One push of the foot on this lever locks a castor, and a toe lifts it to free it. It works by rocking a sprung leaf about 10°, and must then stay down by itself.

Origin at its own 4 mm pin; x forward, z up, in mm:
- fork sides 30 apart; they reach back to x −5 and up to z 5;
- the fork's deck ends at x 7, top z 6, underside z 4, bends into the sides with 1.6 inside radius, and serves as stop both ways;
- leaf, 29.4 wide, pivoted at (13, −0.5). Free, its crest has radius 4 about (5.8, −8.5), and a ramp falls back from it at 54°.

Limits:
- 100 N at the tip to lock; a stamp of 200 N;
- the leaf pushes back with up to 460 N;
- the tip stays within 45 of the pin, and no more than 30 below it when locked.

Greased contacts, indoors. Yearly need: 500,000.

To stay down without a catch, the pedal has to pass dead centre on the leaf. Its two cheeks end in noses of 1.5 mm radius, 6.7 mm from the pin. They climb the ramp, cross the crest and pass dead centre at about 35°. At 40° toes on the cheeks meet the deck from below. Free, the cheeks' front edges rest on the deck's end.

The stamp settles the material. Behind the cheeks the neck is 19 mm wide and 2 mm thick, and sees 200 × 27.7 / 12.7 = 440 MPa. Mild steel would bend, so I take C45, formed and pierced soft, then hardened to 44 HRC and painted. The cheeks are bent to 3 mm inside, 1.5 times the sheet.

The cheeks measure 29 mm over their outsides, 0.5 mm clear of each fork side. Behind the fork the pad widens to 36 mm for the foot, with two shallow ribs across it. Its tip lies about 36 mm behind the pin, and 23 mm below it when locked.

CAD program (FreeCAD, mm):

```python
"""Pedal, drawn about its pin with its back level. Free in the castor, it sits turned 9 degrees from this, tip down.

PEDAL_PIN, LEAF_PIN and the deck are placed from the castor's swivel axis (x) and the floor (height).
"""

import FreeCAD as App
import Part
from FreeCAD import Vector
from math import copysign, cos, radians, sin, tan


def polar(length, angle):
    return Vector(length * cos(radians(angle)), length * sin(radians(angle)), 0)


def turned(vector, angle):
    return polar(vector.x, angle) + polar(vector.y, angle + 90)


def slope(angle):
    return tan(radians(angle))


X, Y, Z = Vector(1, 0, 0), Vector(0, 1, 0), Vector(0, 0, 1)
PEDAL_PIN = Vector(-45, 55, 0)
LEAF_PIN = Vector(-32, 54.5, 0)
PIN_PLAY = 0.1
FORK_T = 2
FORK_HALF = 17
INSIDE = FORK_HALF - FORK_T
FORK_BEND = 0.8 * FORK_T  # inside the shoulder and the deck's edges, the tightest that S235 bends
SHOULDER_R = FORK_BEND + FORK_T
DECK_Z = 61
DECK_END = -38
DECK_R = SHOULDER_R
RIVET_D = 4
PIN_HOLE = RIVET_D + PIN_PLAY
LEAF_T = 1.2
RAMP_TILT = 54
LEAF_TILT = 13.6
CREST_X = -8.9
CREST_R = 2.8
EYE_R = PIN_HOLE / 2
PEDAL_T, PEDAL_TILT, PEDAL_HALF = 2, 9, INSIDE - 0.5
PEDAL_BEND = 1.5 * PEDAL_T  # inside the cheeks, the tightest that C45 bends
LIP_X, LIP_GAP, BUTT_STEP, CHEEK_X, GUSSET = 11, 0.3, 0.4, -7, 1
PAD_FOOT, PAD_FOOT_R, PAD_CREST, PAD_CREST_R, PAD_TIP = -9.6, 3, Vector(-16.7, 3, 0), 18, Vector(-35.7, 1.1, 0)  # heights over the back
PAD_HALF, PAD_FLARE_X, PAD_FLARE_R, PAD_TIP_R = 18, -11.5, 5, 15
RIBS, RIB_W, RIB_H = ((-25.5, 25), (-31.3, 17)), 4, 0.6  # x and length of each
BUTT_TOP, BUTT_FOOT = [turned(Vector(DECK_END - 0.15, z, 0) - PEDAL_PIN, -PEDAL_TILT) for z in (DECK_Z, DECK_Z - DECK_R)]
BACK_Z = BUTT_TOP.y + LIP_GAP
TRAVEL = 40  # 5 degrees past dead centre
TOE_EDGE, TOE_Z = (9.3, 5.5), DECK_Z - FORK_T - 0.5 - PEDAL_PIN.y  # as pressed: level, in the deck's corners
NOSE_R, NOSE_AT, SOLE_FALL = 1.5, -96.5, 24  # angles to the pedal's back
THROAT_RISE, THROAT_L = 49, 5.2  # the edge in front of the nose
CREST = LEAF_PIN + turned(Vector(CREST_X, -EYE_R - LEAF_T - CREST_R, 0), LEAF_TILT)  # its centre
NOSE_ARM = ((PEDAL_PIN - CREST).dot(polar(1, RAMP_TILT + 90)) - CREST_R - LEAF_T - NOSE_R) / sin(radians(RAMP_TILT - PEDAL_TILT - NOSE_AT))
NOSE = polar(NOSE_ARM, NOSE_AT) + polar(NOSE_R / cos(radians((THROAT_RISE + SOLE_FALL) / 2)), (THROAT_RISE - SOLE_FALL) / 2 - 90)  # its corner, before rounding


def rounded(u_axis, v_axis, corners):
    """A face within a closed outline through corners (u, v, radius)."""
    points = [u_axis * u + v_axis * v for u, v, _ in corners]
    bends = []
    for i, corner in enumerate(points):
        radius = corners[i][2]
        before = (points[i - 1] - corner).normalize()
        after = (points[(i + 1) % len(points)] - corner).normalize()
        half_angle = before.getAngle(after) / 2
        reach = radius / tan(half_angle)
        middle = None
        if radius:
            middle = corner + (before + after).normalize() * (radius / sin(half_angle) - radius)
        bends.append((corner + before * reach, middle, corner + after * reach))
    edges = []
    for (start, middle, end), following in zip(bends, bends[1:] + bends[:1]):
        if middle is not None:
            edges.append(Part.Arc(start, middle, end).toShape())
        edges.append(Part.LineSegment(end, following[0]).toShape())
    return Part.Face(Part.Wire(edges))


def extrude_both(face, way):
    """The face extruded by way to either side."""
    return face.translated(way * -1).extrude(way * 2)


def pressed(corners, thick):
    """Section of a pressing whose underside runs through the corners toward +u."""
    points = [Vector(u, v, 0) for u, v, _ in corners]
    ways = [(b - a).normalize() for a, b in zip(points, points[1:])]
    top = []
    for (u, v, radius), before, after in zip(corners, ways[:1] + ways, ways + ways[-1:]):
        miter = (before + after) * (thick / (1 + before.dot(after)))
        bend = radius - copysign(thick, before.cross(after).z) if radius else 0
        top.append((u - miter.y, v + miter.x, bend))
    return corners + top[::-1]


def rib_form(length):
    """A rib along Y with a rounded, sloping edge, standing on the XY plane."""
    foot, crown, reach = RIB_W / 2, RIB_W / 2 - RIB_H * slope(60), (length - RIB_W) / 2
    section = Part.makePolygon([Vector(-foot, -reach, 0), Vector(foot, -reach, 0), Vector(crown, -reach, RIB_H),
                                Vector(-crown, -reach, RIB_H), Vector(-foot, -reach, 0)])
    bar = Part.Face(section).extrude(Y * (2 * reach))
    end = Part.makeCone(foot, crown, RIB_H, Vector(0, reach, 0), Z, 180)
    return bar.multiFuse([end, end.mirror(Vector(0, 0, 0), Y)]).removeSplitter()


def pad_form(beyond=1):
    """The pedal's back and ribbed pad before they are trimmed."""
    crest, way = PAD_CREST + Vector(0, BACK_Z, 0), (PAD_TIP - PAD_CREST).normalize()
    tip = PAD_TIP + Vector(0, BACK_Z, 0) + way * beyond
    up = Vector(way.y, 0, -way.x)
    section = pressed([(tip.x, tip.y, 0), (crest.x, crest.y, PAD_CREST_R), (PAD_FOOT, BACK_Z, PAD_FOOT_R + PEDAL_T), (LIP_X + beyond, BACK_Z, 0)], PEDAL_T)
    pad = extrude_both(rounded(X, Z, section), Y * (PAD_HALF + beyond))
    for x, length in RIBS:
        at = crest + way * ((x - crest.x) / way.x)
        rib = rib_form(length)
        rib.Placement = App.Placement(Vector(at.x, 0, at.y), App.Rotation(Z, up))
        pad = pad.fuse(rib.translated(up * PEDAL_T)).cut(rib)
    return pad.removeSplitter()


def pedal_plan():
    neck = PEDAL_HALF - PEDAL_T - PEDAL_BEND
    half = [(LIP_X, neck, 1.5), (PAD_FOOT - 0.4, neck, 1.5), (PAD_FLARE_X, PAD_HALF, PAD_FLARE_R), (PAD_TIP.x, PAD_HALF, PAD_TIP_R)]
    return rounded(X, Y, half + [(u, -v, radius) for u, v, radius in half[::-1]])


def cheek_outline():
    """A cheek in side view, with its heel, its nose and its toe."""
    toe, instep = [turned(Vector(x, TOE_Z, 0), -PEDAL_TILT - TRAVEL) for x in TOE_EDGE]
    top, heel, throat = BACK_Z + PEDAL_T + 1, NOSE.y + (NOSE.x - CHEEK_X) * slope(SOLE_FALL), NOSE + polar(THROAT_L, THROAT_RISE)
    return rounded(X, Z, [(CHEEK_X - GUSSET, top, 0), (CHEEK_X - GUSSET, BACK_Z, 0), (CHEEK_X, BACK_Z - 2 * GUSSET, 3), (CHEEK_X, heel, 1),
                          (NOSE.x, NOSE.y, NOSE_R), (throat.x, throat.y, 2), (toe.x, toe.y, 0.6), (instep.x, instep.y, 2),
                          (BUTT_FOOT.x, BUTT_FOOT.y, 0), (BUTT_TOP.x, BUTT_TOP.y, 0),
                          (BUTT_TOP.x + BUTT_STEP, BACK_Z, 0), (BUTT_TOP.x + BUTT_STEP, top, 0)])


def pedal_channel(inset, depth=2 - NOSE.y):
    """Section inside the outer (inset 0) or inner face (inset PEDAL_T) of back and cheeks."""
    half, top, bend = PEDAL_HALF - inset, BACK_Z + PEDAL_T - inset, PEDAL_BEND + PEDAL_T - inset
    return rounded(Y, Z, [(-half, -depth, 0), (half, -depth, 0), (half, top, bend), (-half, top, bend)])


cheeks = (
    extrude_both(pedal_channel(0), X * LIP_X)
    .cut(extrude_both(pedal_channel(PEDAL_T), X * LIP_X))
    .common(extrude_both(cheek_outline(), Y * PAD_HALF))
    .cut(Part.makeCylinder(PIN_HOLE / 2, 2 * PAD_HALF, Vector(0, -PAD_HALF, 0), Y))
)
pedal = pad_form().common(pedal_plan().extrude(Z * (3 * BACK_Z))).fuse(cheeks).removeSplitter()

result = pedal
Part.show(result)
```
